- Base plate of a welded stand that carries a wire feeder on a robot's elbow.
- Datum: the centre of four M6 threads at 116 × 48 mm, in two cast ribs 18 mm wide and 76 mm long. The ribs lie across the long direction.
- A rectangular tube, 90 × 60 mm with a 3 mm wall, is welded on top, 4 mm forward of the datum. Another plate closes its upper end.
- The screws are put in from above, with the stand already welded.
- The finished stand goes through liquid baths for its surface treatment.
- Load: 8 kg of feeder, its centre 130 mm above the ribs. A hard stop pushes it sideways with 160 N.
- 300 a year, and the cost should be small.

A plate with holes is all this needs, so it is laser-cut from S235, which welds readily, and tumbled. The stand is zinc-plated after welding.

It measures 156 × 76 mm, covering both ribs and leaving a ledge round the tube for the weld. The screws stand outside the tube: even on the side where it sits closer, a 10 mm head keeps 4 mm from its wall.

Thickness follows from the sideways push. Across the short spacing each of two screws pulls with 160 × 130 / 48 / 2 ≈ 217 N. The longer overhang from tube to screw is 17 mm, and 38 mm of plate width serves each screw. At 6 mm thick that gives 217 × 17 / 228 ≈ 16 MPa, which is low, so the plate stays flat.

The 10 mm hole in the middle opens into the tube. Without it the welded tube would be closed, and liquid that seeped in past a weld could not drain out.

CAD program (OpenSCAD, mm):

```openscad
// Riser foot.

$fn = 96;

eps = 0.01;

clear_m6 = 6.6;

riser_feet = [116, 48];
riser_plate = [156, 76];
riser_t = 6;
corner_r = 4;
vent = 10;

module corners(size) {
    for (i = [-1, 1], j = [-1, 1])
        translate([i * size[0] / 2, j * size[1] / 2])
            children();
}

module riser_outline(d, vent) {
    difference() {
        offset(r = corner_r)
            square([riser_plate[0] - 2 * corner_r, riser_plate[1] - 2 * corner_r], center = true);
        corners(riser_feet)
            circle(d = d);
        circle(d = vent);
    }
}

linear_extrude(height = riser_t)
    riser_outline(clear_m6, vent);
```
